Inside the rubber contact edge at the nose of a field robot runs a core that keeps the edge straight and joins it to two sliding plugs. The edge has a 12 mm bore, the plugs' flat faces stand 208 mm apart, and an M5 shoulder screw with 9.5 mm of thread enters each end on the core's axis. The robot can push against a post with 300 N anywhere along the edge, in rain and wet grass, and 400 cores are needed a year.

The bore of the contact edge sets the diameter, so the choice is the material. Under 300 N in the middle, the core bends with 300 × 207 / 4 = 15.5 Nm. A 12 mm round has a section modulus of 170 mm³, which gives 92 MPa. 6061-T6 yields at about 240, so solid aluminium is strong enough, and it does not rust.

The core is cut from drawn 12 mm rod whose skin stays as it is. Only the ends are faced and tapped on the lathe. At 207.4 mm long, it leaves 0.3 mm to each plug's face, so the plugs don't pinch it. The M5 threads are 16 mm deep, more than the screws' 9.5, so the shoulders seat before the screws bottom. The ends have a 0.5 mm chamfer, which leads the core into the rubber.

The model, in CadQuery:

```python
"""Front bar."""

import math
import cadquery as cq


def tan(degrees):
    return math.tan(math.radians(degrees))


LEFT = 1
PITCH = {2.5: 0.45, 3: 0.5, 4: 0.7, 5: 0.8, 6: 1, 8: 1.25, 12: 1.75}
RAIL_Z, NOSE_X, NOSE_Y = 195, 115, -695
HOOP_X = 222
HOOP_Y = -10
RAIL_SPLAY = math.degrees(math.atan2(HOOP_X - NOSE_X, HOOP_Y - NOSE_Y))


def rail_point(y, side=LEFT):
    return cq.Vector(side * (NOSE_X + (y - NOSE_Y) * tan(RAIL_SPLAY)), y, RAIL_Z)


BAR_Y = -716
END_PLUG_FLAT = 8
BAR_L, BAR_CORE = 2 * (rail_point(BAR_Y).x - END_PLUG_FLAT), 12

BAR_THREAD = 16

part = (
    cq.Workplane("XY")
    .circle(BAR_CORE / 2)
    .extrude(BAR_L / 2, both=True)
    .faces("|Z")
    .edges()
    .chamfer(0.5)
)
for end in (">Z", "<Z"):
    part = part.faces(end).workplane().hole(5, BAR_THREAD)
    part = part.faces(end).workplane().hole(5 - PITCH[5], BAR_THREAD + 3)

result = part
```
